- A ball screw drives this arm up and down; at its far end it carries the rod of a powder piston.
- Datum: the rod's axis and the arm's underside; x points to the screw.
- Rod: 30 mm shoulder, 19 mm spigot 7.5 mm long, M8 thread in its end. At assembly it must be free to shift 0.5 mm each way, then be locked from below.
- Ball nut at x 108: body 28 mm across, its flange below, six screws M5 on a 38 mm circle.
- Guided plate at x 132: upright and flat, may be drilled. Between its own screw heads 72 mm are free, and the arm may be 30 mm high there.
- A bottle of 115 mm diameter stands upright, its axis 91 mm to the side of the rod's.
- Force at the rod: 724 N.
- 120 a year, in dusty air.

The screw pushes 108 mm away from the load, so 724 N bends the arm with 78 N m from the nut onward. I use the full 30 mm of height. At the nut, 68 mm of width less its bore and two threads leaves 30 mm: 78,200 / (30 × 30²/6) = 17 MPa in 6061 aluminium.

Kept 68 mm wide to the end, the arm would overlap the bottle by 0.5 mm. It tapers to about 46 mm at the rod, and clears it by 10 mm.

The rod's seat is 20 mm across for a 19 mm spigot, which gives the 0.5 mm of float. An M8 screw from a counterbore below then locks it.

Both seats are bored in the set-up that mills the end face, so they stay parallel to the guides. Four M6 threads and two dowels in that face hold the arm to the plate.

The model, in CadQuery:

```python
"""Lift arm."""

import math
import cadquery as cq


def circle(diameter, count, start=0):
    """Places (u, v) evenly round a bolt circle."""
    turns = [math.radians(start + 360 * k / count) for k in range(count)]
    return [(diameter / 2 * math.cos(a), diameter / 2 * math.sin(a)) for a in turns]


PITCH = {3: 0.5, 4: 0.7, 5: 0.8, 6: 1, 8: 1.25, 16: 2}
CLEARANCE = {3: 3.4, 4: 4.5, 5: 5.5, 6: 6.6, 8: 9}
CAP_HEAD = {3: 5.5, 4: 7, 5: 8.5, 6: 10, 8: 13}
PRESS = 0.02
ROD_SEAT = 20
RAIL_HEIGHT = 16
SCREW_AT = 108
LIFT_X = (160, 175)
SADDLE_X = (LIFT_X[0] - RAIL_HEIGHT - 12, LIFT_X[0] - RAIL_HEIGHT)
ARM = 30
NUT_SEAT = 28
JOINT_DOWEL, JOINT_DOWEL_LENGTH = 5, 12  # they locate the arm on the guided plate, here called the saddle
NUT_BOLTS = [(x, y) for x, y in circle(38, 8) if abs(y) > 1]  # ball nut 16


def tapped_depth(d, length, grip):
    """The depth of a tapped hole, three pitches deeper than its screw reaches."""
    return math.ceil(length - grip + 3 * PITCH[d])


def dowel_seat(fit, depth=JOINT_DOWEL_LENGTH / 2 + 2, lead=0.5, angle=118):
    """A dowel seat in the saddle face, with its lead-in and drill point."""
    r = (JOINT_DOWEL + fit) / 2
    face = SADDLE_X[0]
    tip = r / math.tan(math.radians(angle / 2))
    return (
        cq.Workplane("XY")
        .polyline([
            (face, 0),
            (face, r + lead),
            (face - lead, r),
            (face - depth, r),
            (face - depth - tip, 0),
        ])
        .close()
        .revolve(360, (0, 0, 0), (1, 0, 0))
    )


part = (
    cq.Workplane("XY")
    .polyline([
        (-22, -20),
        (SCREW_AT - 26, -34),
        (SADDLE_X[0], -34),
        (SADDLE_X[0], 34),
        (SCREW_AT - 26, 34),
        (-22, 20),
    ])
    .close()
    .extrude(ARM)
    .edges("|Z and <X")
    .fillet(15)
)

# Seats with a lead-in
part = part.faces("<Z").workplane(origin=(SCREW_AT, 0, 0)).cskHole(NUT_SEAT, NUT_SEAT + 2 * 0.5, 90)
part = part.faces(">Z").workplane(origin=(0, 0, ARM)).cskHole(ROD_SEAT, ROD_SEAT + 2 * 0.8, 90, 8)

# Rod screw, with its counterbore
part = part.faces("<Z").workplane(origin=(0, 0, 0)).cboreHole(CLEARANCE[8], CAP_HEAD[8] + 1, 9)

# Tapped holes for the ball nut and the saddle
part = (
    part.faces("<Z").workplane(origin=(SCREW_AT, 0, 0))
    .pushPoints(NUT_BOLTS)
    .hole(5, tapped_depth(5, 16, 10))
)
part = (
    part.faces(">X").workplane(origin=(SADDLE_X[0], 0, ARM / 2))
    .rarray(54, 16, 2, 2)
    .hole(6, tapped_depth(6, 20, 5.5))
)

# Dowel seats
for y in (-16, 16):
    part = part.cut(dowel_seat(-PRESS).translate((0, y, 20)))

result = part
```
